- Holds the gear flanks of a dial instrument together by pulling gently on an arbor.
- Torque wanted: 0.05 to 0.12 N mm throughout. The spring is wound half a turn at assembly, and the arbor then winds it 82° further, both counter-clockwise as seen from the front.
- Inner end: a brass collet, 3.6 mm in diameter, with a 0.55 mm radial hole. The shaft inside it is 2.02 mm in diameter.
- Outer end: a brass stud with a round tip of 1.6 mm diameter. From the arbor's axis it stands 10.6 mm to the right and 0.25 mm up. The spring passes along the tip's lower side.
- Height: a wheel lies 1.2 mm behind the spring's mid-plane and a plate 1.5 mm in front.
- Another shaft limits the coil to 9 mm radius.
- It must be free of oil, and turns may not touch.
- Quantity: 8,000 a year.

A soft, even torque needs a long thin strip. I bend phosphor bronze wire of 0.1 x 0.5 mm, which springs well and takes solder at both brass ends. The 0.5 mm side stands along the arbor, well clear of wheel and plate, and enters the collet's 0.55 mm hole.

Seven turns at 0.6 mm pitch stay within 6.4 mm radius and, with the legs, give about 196 mm of strip. With E = 110,000 N/mm² the rate is 110,000 x 0.5 x 0.1³ / 12 / 196 = 0.023 N mm per radian. That makes 0.07 N mm after half a turn and 0.11 N mm at the end of travel. Bending stress there is about 130 N/mm².

Free turns are 0.5 mm apart. The spiral is built from half circles, which are easy to bend. A short radial leg enters the collet, and a straight 5.2 mm leg runs out beneath the stud's tip.

The model, in CadQuery:

```python
"""Hairspring. A flat spiral of half circles; one leg is soldered in the collet, the other to the stud once the arbor stands in its jewel."""

import cadquery as cq

HAIR_T, HAIR_W, HAIR_PITCH = 0.1, 0.5, 0.6
HAIR_HALF_TURNS = 14
HAIR_HOOK_R = 0.3
HAIR_START, HAIR_INNER_LEG, HAIR_OUTER_LEG = 1.2, 0.7, 5.2
HAIR_RADII = [HAIR_START + HAIR_INNER_LEG + HAIR_HOOK_R + HAIR_PITCH * (i + 0.5) / 2 for i in range(HAIR_HALF_TURNS)]
HAIR_END = (HAIR_RADII[-1] + HAIR_PITCH / 4 + HAIR_HOOK_R + HAIR_OUTER_LEG, -2 * HAIR_HOOK_R)

path = (
    cq.Workplane("XY")
    .moveTo(HAIR_START, 0)
    .hLine(HAIR_INNER_LEG)
    .tangentArcPoint((HAIR_HOOK_R, -HAIR_HOOK_R))
)
for i, r in enumerate(HAIR_RADII):
    path = path.tangentArcPoint((-2 * r if i % 2 == 0 else 2 * r, 0))
path = path.tangentArcPoint((HAIR_HOOK_R, -HAIR_HOOK_R)).lineTo(*HAIR_END).wire()

spring = (
    cq.Workplane("YZ", origin=(HAIR_START, 0, 0))
    .rect(HAIR_T, HAIR_W)
    .sweep(path, transition="transformed")
)

result = spring
```
